This connector joins a prosthetic foot to the pylon above it and lets the clinic set the foot's angle. Heights are above the seat of the foot's dome.
- Foot: standard male pyramid, 16.5 mm across the top at height 17.5, with flanks at 8 degrees, on a dome of 20 mm radius centred 11 below the seat. Four M8 × 14 set screws press on the flanks at height 12.3, tightened to 15 N m.
- Tilt: 7 degrees each way, about one axis at a time.
- Pylon: 30 mm tube, lower end at height 34, free to turn until clamped.
- Clamp: separate ring, bore 34.05, 20 long, from height 36 up, closed by one M5 bolt at 8 N m.
- Loads: 1,200 N, 160 N m of bending, 35 N m of twist, for 3 million strides.
- Wet shoes and sweat.
- One per leg, 1,000 legs a year.

Set screws at 15 N m load the thin metal between their holes and the mouth, next to sweat and water. That calls for a strong stainless steel: 420, turned and then hardened.

The mouth rests on the dome at 28.4 mm. Behind it a 26.5 mm bore leaves room for the pyramid's corners at 7 degrees of tilt. The collar is 37 mm across at its widest and 36.5 mm at the screws, which gives them 5.0 mm of wall. Their holes lean 8 degrees, so the tips meet the flanks squarely.

A neck of 30 mm, bored 24, joins collar and socket. At 160 N m it sees 160,000 / 1,565 mm³ = 102 MPa.

The pylon enters 25 mm and stands on a shoulder. The tube round it is 34 mm outside, about 2 mm thick. Uncut, steel of that section would hardly close under one M5 bolt, so four 1.5 mm slits divide it. Each ends in a 3 mm hole, which spares the steel a sharp notch.

CAD program (CadQuery, mm):

```python
"""Foot receiver. z = 0 is its mouth, 3.08 above the seat of the foot's dome; BRACKET_Z and CLAMP_Z are heights above the shoe's tread."""

import math
import cadquery as cq

BRACKET_Z = 166  # seat of the foot's pyramid
CLAMP_Z = 202  # underside of the tube clamp
DOME_R, DOME_D, DOME_LAND = 20, 32, 1
DOME_CENTRE = DOME_LAND - math.sqrt(DOME_R**2 - DOME_D**2 / 4)
PYRAMID_TOP = 17.5
PYRAMID_W = 16.5
PYRAMID_ANGLE = 8
RECEIVER_BORE, RECEIVER_MOUTH = 26.5, 28.4
SET_SCREW = 8
SET_SCREW_Z = 12.3


def dome_height(d):
    return DOME_CENTRE + math.sqrt(DOME_R**2 - d * d / 4)


RECEIVER_END = dome_height(RECEIVER_MOUTH)  # above the dome's seat
RECEIVER_SEAT = [(RECEIVER_MOUTH, 0), (RECEIVER_BORE, dome_height(RECEIVER_BORE) - RECEIVER_END)]
SET_SCREW_R = PYRAMID_W / 2 - (PYRAMID_TOP - SET_SCREW_Z) * math.tan(math.radians(PYRAMID_ANGLE))
PYLON_D = 30
RECEIVER_Z = BRACKET_Z + RECEIVER_END
SHOULDER_Z, PYLON_SEAT, TUBE_D, TUBE_L, NECK_D, NECK_BORE = CLAMP_Z - RECEIVER_Z, 2, 34, 23, 30, 24  # the pylon ends PYLON_SEAT under the shoulder
TUBE_SLIT, SLIT_END, SLIT_HOLE = 1.5, SHOULDER_Z + 2.5, 3  # four slits, which end in holes, let the steel tube close
RECEIVER_COLLAR = [(34.5, 0, 0.4), (36, 2), (37, 13.5), (31, 18)]
RECEIVER_OUTSIDE = [*RECEIVER_COLLAR, (NECK_D, 19.5), (NECK_D, 24.5), (NECK_D + 1, 26), (36, 28), (36, SHOULDER_Z, 0.4), (TUBE_D, SHOULDER_Z), (TUBE_D, SHOULDER_Z + TUBE_L, 0.4)]
RECEIVER_INSIDE = [*RECEIVER_SEAT, (RECEIVER_BORE, 14), (NECK_BORE, 17), (NECK_BORE, SHOULDER_Z - PYLON_SEAT), (PYLON_D + 0.05, SHOULDER_Z - PYLON_SEAT), (PYLON_D + 0.05, SHOULDER_Z + TUBE_L, 0.5)]


def expand(outline, closed_outward=False):
    """A turned outline with its chamfers drawn out: (radius, z). Its ends stand on square faces, which run toward the axis on an outside and away from it in a bore."""
    flat = [cq.Vector(p[0] / 2, p[1], 0) for p in outline]
    face = cq.Vector(1 if closed_outward else -1, 0, 0)
    points = []
    for k, (p, row) in enumerate(zip(flat, outline)):
        if len(row) == 3:
            ways = [(flat[j] - p).normalized() if 0 <= j < len(flat) else face for j in (k - 1, k + 1)]
            points += [((p + way * row[2]).x, (p + way * row[2]).y) for way in ways]
        else:
            points.append((p.x, p.y))
    return points


def turned(outline, bore=False):
    """The solid between the axis and a turned outline."""
    points = expand(outline, bore)
    points = [(0, points[0][1]), *points, (0, points[-1][1])]
    return cq.Workplane("XZ").polyline(points).close().revolve(360, (0, 0, 0), (0, 1, 0))


def set_screw_hole(turn):
    """A tapped hole of the receiver, outward from where the set screw's tip bears."""
    tilt = math.radians(PYRAMID_ANGLE)
    plane = cq.Plane(
        origin=(SET_SCREW_R, 0, SET_SCREW_Z - RECEIVER_END),
        xDir=(0, 1, 0),
        normal=(math.cos(tilt), 0, -math.sin(tilt)),
    )
    hole = cq.Workplane(plane).circle(SET_SCREW / 2).extrude(14)
    return hole.rotate((0, 0, 0), (0, 0, 1), turn)


receiver = turned(RECEIVER_OUTSIDE).cut(turned(RECEIVER_INSIDE, True))

for turn in (0, 90, 180, 270):
    receiver = receiver.cut(set_screw_hole(turn))

slit = (
    cq.Workplane("XY", origin=(0, 0, SLIT_END))
    .box(TUBE_SLIT, 2 * TUBE_D, TUBE_L, centered=(True, True, False))
)
slit_hole = cq.Workplane("XZ", origin=(0, 0, SLIT_END)).circle(SLIT_HOLE / 2).extrude(TUBE_D, both=True)

for turn in (0, 90):
    receiver = receiver.cut(slit.rotate((0, 0, 0), (0, 0, 1), turn))
    receiver = receiver.cut(slit_hole.rotate((0, 0, 0), (0, 0, 1), turn))

result = receiver
```
